Two of these blades make one propeller of a 246 g quadcopter, turning anticlockwise seen from above. Each pair must lift 0.60 N at 8,500 rpm with as little power as possible, and stand 13,000 rpm.

A blade swings freely on a shoulder screw, 5.0 mm from the rotor's axis, so that it folds by hand and is flung open. The shoulder is 3.2 mm across and 4.8 mm long, and stands on the flat top of the motor's bell. The screw's head is 4.1 mm across and 1.0 mm high, and nothing may hinder a screwdriver. Below the bell's top there is no room for the blade.

The next propeller limits the length to 58 mm from the screw. Blades get knocked by grass and fingers, and are changed by the user. Air is 0 to 40 °C. Four million a year.

Power for a given lift falls as the disc grows, so the blade uses most of the length allowed: 54.5 mm, for a 119 mm propeller.

It is moulded in 30 % glass-filled nylon. The section is cambered, with edges 0.82 mm thick so that the plastic fills them. The chord is widest about 20 mm out, at nearly 16 mm, and the pitch angle falls from about 19 degrees near the root to 9 at the tip, where the air comes faster.

At 13,000 rpm the blade, about 1.0 g with its centre 27 mm from the rotor's axis, pulls with about 50 N. The root narrows to about 12 mm² before it flares into the hub, which makes 4 MPa.

The hub is 6.2 mm across with a 3.4 mm bore, so it turns loosely on the shoulder. The screw's head sinks into a counterbore whose floor is at 4.6 mm. That leaves about 0.25 mm of end play, and the tightened screw never clamps the blade.

CAD program (FreeCAD, mm):

```python
"""Anticlockwise blade."""

import math
import FreeCAD as App
import Part
from FreeCAD import Vector


def tan(degrees):
    return math.tan(math.radians(degrees))


DRAFT = 1.0
PLAY = 0.2
BLADE = [(1.2, 2.5, 3.3, -2.5, 2.1, 4.2), (4, 3.9, 3.9, -3.7, 1.7, 1.9), (8, 5.5, 4.8, -5.9, 1, 1.35), (13, 6.3, 5.5, -7.7, 0.6, 1.25), (20, 6.3, 5.5, -8.6, 0.7, 1.15),
         (30, 5.6, 5.1, -8.4, 1.3, 1.05), (42, 4.5, 4.7, -6.4, 2.3, 0.95), (54.5, 2.8, 4.5, -2.8, 3.6, 0.9)]
BLADE_EDGE, BLADE_CAMBER = 0.82, 0.045
HUB_D, HUB_H, SHOULDER_D, BLADE_HEAD_D, BLADE_HEAD_H = 6.2, 5.8, 3.2, 4.1, 1.0


def post(d, z0, z1, draft):
    """A round boss or hole, d across at z0 and narrowing toward z1."""
    height = abs(z1 - z0)
    direction = Vector(0, 0, 1 if z1 > z0 else -1)
    return Part.makeCone(d / 2, d / 2 - height * tan(draft), height, Vector(0, 0, z0), direction)


def rim(shape, z):
    """The round edge at height z."""
    return [e for e in shape.Edges if isinstance(e.Curve, Part.Circle) and abs(e.CenterOfMass.z - z) < 1e-4]


def even(rows, count):
    """Rows at even steps, on curves that pass through the given ones and never overshoot them."""
    steps = [math.hypot(b[0] - a[0], max(abs(v - u) for u, v in zip(a[1:], b[1:]))) for a, b in zip(rows, rows[1:])]
    rates = [[(v - u) / h for u, v in zip(a, b)] for a, b, h in zip(rows, rows[1:], steps)]
    slopes = [rates[0], *([2 * p * q / (p + q) if p * q > 0 else 0 for p, q in zip(a, b)] for a, b in zip(rates, rates[1:])), rates[-1]]
    out = []
    for i in range(count):
        s, k = i * sum(steps) / (count - 1), 0
        while k < len(steps) - 1 and s > steps[k]:
            s, k = s - steps[k], k + 1
        t, h = s / steps[k], steps[k]
        out.append([(1 + 2 * t) * (1 - t) ** 2 * a + t * (1 - t) ** 2 * h * p + t * t * (3 - 2 * t) * b + t * t * (t - 1) * h * q
                    for a, b, p, q in zip(rows[k], rows[k + 1], slopes[k], slopes[k + 1])])
    return out


def spline(points):
    """A smooth edge through the points."""
    curve = Part.BSplineCurve()
    curve.interpolate(points)
    return curve.toShape()


def blade_section(span, lead_y, lead_z, trail_y, trail_z, thick):
    """A cambered section with round edges, no thinner than the mould can fill"""
    lead, trail = Vector(span, lead_y, lead_z), Vector(span, trail_y, trail_z)
    chord = trail - lead
    way = Vector(chord).normalize()
    up = Vector(0, way.z, -way.y)
    nose = lead + way * (BLADE_EDGE / 2)
    tail = trail - way * (BLADE_EDGE / 2)
    crown = lead + chord * 0.45 + up * (chord.Length * BLADE_CAMBER)
    top, under = ([nose + up * (side * BLADE_EDGE / 2), crown + up * (side * thick / 2), tail + up * (side * BLADE_EDGE / 2)] for side in (1, -1))
    return Part.Wire([Part.Arc(under[0], lead, top[0]).toShape(), spline(top), Part.Arc(top[2], trail, under[2]).toShape(), spline(under[::-1])])


def make_blade_ccw():
    blade = Part.makeLoft([blade_section(*row) for row in even(BLADE, 22)], True, False, False, 8)

    lower = Part.makeCone(HUB_D / 2 - 0.1, HUB_D / 2, 2.7 - 0.05, Vector(0, 0, 0.05))
    upper = Part.makeCone(HUB_D / 2, HUB_D / 2 - 0.05, HUB_H - 2.7, Vector(0, 0, 2.7))
    hub = lower.fuse(upper)
    hub = hub.makeFillet(0.3, rim(hub, 0.05))
    hub = hub.makeFillet(0.6, rim(hub, HUB_H))
    # the hub's seam goes on the side away from the blade
    hub.rotate(Vector(0, 0, 0), Vector(0, 0, 1), 180)

    hole = Part.makeCylinder((SHOULDER_D + PLAY) / 2, HUB_H + 1, Vector(0, 0, -1))
    recess = post(BLADE_HEAD_D + 0.25, HUB_H + 0.5, HUB_H - BLADE_HEAD_H - 0.2, DRAFT)
    return blade.fuse(hub).cut(hole).cut(recess)


result = make_blade_ccw()
Part.show(result)
```
